One power cable of a welding torch connects through this part to a brass block. z runs from the block's face toward the cable.

- Current: 420 A at 60 % duty.
- Block: M12x1, free for 17 mm below the face; O-ring chamber 12.9 mm wide, 2.2 mm deep.
- Cable: its contact slides over an 11.5 mm pin whose tip stands at z 73.7.
- Plastic cable socket: 18.5 mm bore up to a step at z 51.5, then 11.8 mm with an O-ring that seals on the pin. The socket moves about 0.8 mm along the pin with temperature and must not push on this part.
- Housing channel between them: 18.5 mm at the narrowest.
- Inside runs a 6.35 mm wire guide tube, up to z 51. It must be held central near the cable end and come out through the pin. 20 l/min of gas comes from the cable and flows round it; four slits in the tube, 0.5 mm wide and 9 mm long from its cable end, let the gas through.
- It is tightened with the housing closed, before the socket is screwed on; the housing ends at z 45.5. 400 a year.

A long copper turning does it, made in two chuckings. The pin is bored 6.5 mm, which centres the guide tube and leaves 71 mm² of copper: 5.9 A/mm² at 420 A.

Further in, the bore opens to 7.6 mm so that gas can run round the guide tube, with about 14 mm². The gas passes the close fit in the pin through the tube's slits, which reach 5.5 mm into the wider bore. The body there is 18 mm outside, with a waist of 15 mm that saves about 23 g and still has 131 mm².

An M12x1 stud, 15 mm long, pulls the 18 mm shoulder onto the block, and the shoulder carries the current. The thread's relief groove holds the O-ring.

The cable-side shoulder stands at z 50.5, 1 mm short of the socket's step, so the plastic can move. The pin's tip tapers to 10.7 mm to lead it into the O-ring. Two flats 16 mm apart, just behind the shoulder, take a spanner once the housing is shut.

CAD program (OpenSCAD, mm):

```openscad
// Contact tube.

$fn = 96;

LEAD = 0.5;  // lead-in chamfers
BLOCK_S = 52;
TUBE_D = 18;
TUBE_BORE = 6.5;
TUBE_THREAD = 12;  // M12x1
TUBE_THREAD_L = 15;
TUBE_ROOM_D = 7.6;  // the gas runs round the guide tube
TUBE_ROOM_S = 99.5;
TUBE_SHOULDER_S = 102.5;
TUBE_AF = 16;
TUBE_FLAT_L = 6;
TUBE_WAIST_D = 15;
TUBE_WAIST_S = [56, 92];
PIN_D = 11.5;
PIN_S = 125.7;
PIN_MOUTH_D = 9;
PIN_TIP_D = 10.7;  // leads the pin into the socket's O-ring
PIN_LEAD = 0.8;
RELIEF_W = 2.5;
RELIEF_UNDER = 1.5;
FUNNEL = 60;
SIDES = [1, -1];
DRILL_POINT = 140;
eps = 0.01;

function funnel_depth(mouth, d, angle = FUNNEL) = (mouth - d) / 2 / tan(angle / 2);

// A body of revolution about z from [diameter, z] points.
module turned(profile) {
    rotate_extrude()
        polygon([for (p = profile) [p[0] / 2, p[1]]]);
}

// A fine thread from its end up to a shoulder; the relief groove holds the O-ring.
function stud(d, end, shoulder) = [
    [d - 1.4, end],
    [d, end + 0.7],
    [d, shoulder - RELIEF_W],
    [d - RELIEF_UNDER, shoulder - RELIEF_W],
    [d - RELIEF_UNDER, shoulder]
];

// What two flats at +x and -x take away.
module flats(across, z0, z1) {
    for (side = SIDES)
        translate([side * across - across / 2, -2 * across, z0])
            cube([across, 4 * across, z1 - z0 + eps]);
}

// z = 0 is the shoulder that carries the current into the block.
shoulder = TUBE_SHOULDER_S - BLOCK_S;
tip = PIN_S - BLOCK_S;
start = TUBE_WAIST_S[0] - BLOCK_S;
end = TUBE_WAIST_S[1] - BLOCK_S;
slope = TUBE_D - TUBE_WAIST_D;
room = TUBE_ROOM_S - BLOCK_S;

waist = [
    [TUBE_D, start],
    [TUBE_WAIST_D, start + slope],
    [TUBE_WAIST_D, end - slope],
    [TUBE_D, end]
];

outside = concat(
    stud(TUBE_THREAD, -TUBE_THREAD_L, 0),
    [[TUBE_D - 0.6, 0], [TUBE_D, 0.3]],
    waist,
    [
        [TUBE_D, shoulder - LEAD],
        [TUBE_D - 2 * LEAD, shoulder],
        [PIN_D, shoulder],
        [PIN_D, tip - PIN_LEAD],
        [PIN_TIP_D, tip]
    ]
);

inside = [
    [PIN_MOUTH_D, tip],
    [TUBE_BORE, tip - funnel_depth(PIN_MOUTH_D, TUBE_BORE)],
    [TUBE_BORE, room + funnel_depth(TUBE_ROOM_D, TUBE_BORE, DRILL_POINT)],
    [TUBE_ROOM_D, room],
    [TUBE_ROOM_D, funnel_depth(PIN_MOUTH_D, TUBE_ROOM_D) - TUBE_THREAD_L],
    [PIN_MOUTH_D, -TUBE_THREAD_L]
];

difference() {
    turned(concat(outside, inside));
    flats(TUBE_AF, shoulder - TUBE_FLAT_L, shoulder);  // for the spanner
}
```
